Three copper bars carry up to 100 A each out through the metal end cover of a potted converter. This part holds and insulates them, and keeps cable loads off their solder joints. Datum: centre of the middle bar, inside face of the cover.
- Bars: 18 x 4 mm, 26 pitch, with half-round notches of radius 2 in both edges, 5 behind the datum. They bend upward from 12 behind it.
- Cover: 1.5 thick, window 77 x 11 with corner radius 2.5, holes 4.5 at (0, +12) and (±26, -10) for 3.5 x 9.5 tapping screws. Keep 0.5 of play in the window.
- A circuit board lies 19.5 above, from 10 behind the cover; the case is 96 wide inside, but only 87.6 between two screw ribs that run along it 17 to 23 below the datum. The block is soldered to the board first and goes in past these ribs, from the open underside.
- Loads on one bar, 26.5 in front: 190 N outward, 100 N down, 5 N·m of spanner torque.
- Liquid resin behind must not leak out.
- -30 °C to about 100 °C; 6,000 a year.

Bars that are pushed into a finished block would leave gaps for resin and work loose under the spanner. The block is therefore injection moulded round them in PBT with 30% glass, a flame-retardant grade, and the plastic fills their notches as keys.

A sleeve with 3 mm walls runs 11 mm back and stops 1 mm short of the bends. In front it becomes a 76 x 10 mm collar that fills the window with 0.5 of play, so about 3 mm of plastic always lies between the bars and the cover.

The flange, 86 x 31 mm and about 3 thick, lies behind the cover. It takes the outward pull by bearing and gives sealant a broad face. The downward load tips the block: 100 x 26.5 / 26, about 100 N at most on one lower screw. Pilots of 3 mm, 8.5 deep, take 8 mm of screw.

Slots between the bars core out thick plastic. Outer faces have 1° of draft.

The part in build123d (millimetres):

```python
"""Bar insulator. z = 0 lies on the inside of the terminal plate; the collar fills the plate's window."""

from build123d import *

LENGTH = 220
FRONT = -LENGTH / 2
RAIL_Z = 48
LAND_Z = RAIL_Z + 0.5
SHEET = 1.5
BAR_W, BAR_PITCH, BAR_REACH, BOLT_IN, LUG_HOLE = 18, 26, 40, 13.5, 6.4
BAR_T, BAR_Z, BAR_BEND = 4, 25, 4
TONGUE_W, TONGUE_OUT = 14, 1.5  # the tongue stands out of both faces of the board, for the solder's fillets
NOTCH, NOTCH_Y = 4, FRONT + 5  # a notch in each edge keys the bar in the insulator
BARS = [-BAR_PITCH, 0, BAR_PITCH]  # output plus, common minus, input plus
BAR_MID = BAR_Z + BAR_T / 2
BOLT_Y = FRONT - BAR_REACH + BOLT_IN
INS_WALL, INS_W, INS_LOW, INS_HIGH, INS_DEEP, DRAFT = 3, 86, 15, 16, 11, 1
COLLAR_W, COLLAR_H, COLLAR_R = 2 * BAR_PITCH + BAR_W + 2 * INS_WALL, BAR_T + 2 * INS_WALL, 2
BOSS_RISE = 12
BOSS_DROP = 10
BOSS_D = 7
BOSS_L = 10.5
BOSS_PILOT = 3
BOSS_DEEP = 8.5
BOSSES = [(0, BOSS_RISE), (-BAR_PITCH, -BOSS_DROP), (BAR_PITCH, -BOSS_DROP)]
PILOTS = [*BOSSES, (0, BOSS_RISE - 5)]  # the last one only cores out the upper boss
BOARD_T = 2
BOARD_Y, BOARD_Z = FRONT + 10, LAND_Z
TONGUE_Y = 8
LEG_Y, LEG_Z = BOARD_Y + TONGUE_Y - BOLT_Y, BOARD_Z + TONGUE_OUT - BAR_Z
SHOULDER_Z = LEG_Z - BOARD_T - 2 * TONGUE_OUT
LOW = (Align.CENTER, Align.CENTER, Align.MIN)


def make_busbar():
    """The origin lies under the bolt hole; the leg rises to the board, and its tongue is soldered into a slot."""
    inside, outside = LEG_Y - BAR_T / 2, LEG_Y + BAR_T / 2
    with BuildPart() as bar:
        with BuildSketch(Plane.YZ) as side:
            Polygon((-BOLT_IN, 0), (outside, 0), (outside, LEG_Z), (inside, LEG_Z), (inside, BAR_T), (-BOLT_IN, BAR_T), align=None)
            fillet(side.vertices().sort_by_distance((inside, BAR_T))[0], BAR_BEND)
            fillet(side.vertices().sort_by_distance((outside, 0))[0], BAR_BEND + BAR_T)
        extrude(amount=BAR_W / 2, both=True)
        with Locations((0, LEG_Y, SHOULDER_Z)), GridLocations(BAR_W, 0, 2, 1):
            Box(BAR_W - TONGUE_W, BAR_T, LEG_Z, align=LOW, mode=Mode.SUBTRACT)
        with Locations((0, NOTCH_Y - BOLT_Y)), GridLocations(BAR_W, 0, 2, 1):
            Hole(NOTCH / 2)
        Hole(LUG_HOLE / 2)
    return bar.part


def moulded_bars():
    """The three bars, as they lie in the insulator."""
    return [AT_INSULATOR.inverse() * bar for bar in AT_BARS * make_busbar()]


AT_FRONT = Location((0, FRONT, 0), (90, 0, 0))
AT_INSULATOR = AT_FRONT * Pos(0, BAR_MID)
AT_BARS = [Pos(x, BOLT_Y, BAR_Z) for x in BARS]

bars, back = moulded_bars(), Plane.XY.offset(-INS_WALL).rotated((DRAFT, 0, 0))
with BuildPart() as insulator:
    with BuildSketch(), Locations((0, -INS_LOW)):  # flange
        RectangleRounded(INS_W, INS_LOW + INS_HIGH, 3, align=(Align.CENTER, Align.MIN))
    extrude(amount=-INS_WALL - 1, taper=DRAFT)
    split(bisect_by=back)
    with BuildSketch():  # sleeve round the bars, and lower bosses
        RectangleRounded(COLLAR_W, COLLAR_H, COLLAR_R)
        with Locations(*BOSSES[1:]):
            Circle(BOSS_D / 2)
    extrude(amount=-INS_DEEP, taper=DRAFT)
    fillet([edge for wire in insulator.faces().filter_by(back).sort_by(SortBy.AREA)[-1].inner_wires() for edge in wire.edges()], 0.6)
    with BuildSketch(Plane.XZ.offset(-BAR_T / 2)):  # the upper boss stands on the sleeve
        RectangleRounded(BOSS_D + 0.4, 2 * BOSS_L, 1)
    extrude(amount=BAR_T / 2 - BOSS_RISE - BOSS_D / 2, taper=DRAFT)
    split(bisect_by=Plane.XY, keep=Keep.BOTTOM)
    with BuildSketch():  # collar
        RectangleRounded(COLLAR_W, COLLAR_H, COLLAR_R)
    extrude(amount=SHEET, taper=DRAFT)
    with BuildSketch(Plane.XY.offset(-INS_DEEP)), GridLocations(BAR_PITCH, 0, 2, 1):  # cored between the bars
        RectangleRounded(3, BAR_T, 1)
    extrude(amount=INS_DEEP + SHEET - INS_WALL, taper=DRAFT, mode=Mode.SUBTRACT)
    with BuildSketch(), Locations(*PILOTS):
        Circle(BOSS_PILOT / 2)
    extrude(amount=-BOSS_DEEP, taper=DRAFT / 2, mode=Mode.SUBTRACT)
    add(bars, mode=Mode.SUBTRACT)

result = insulator.part
```
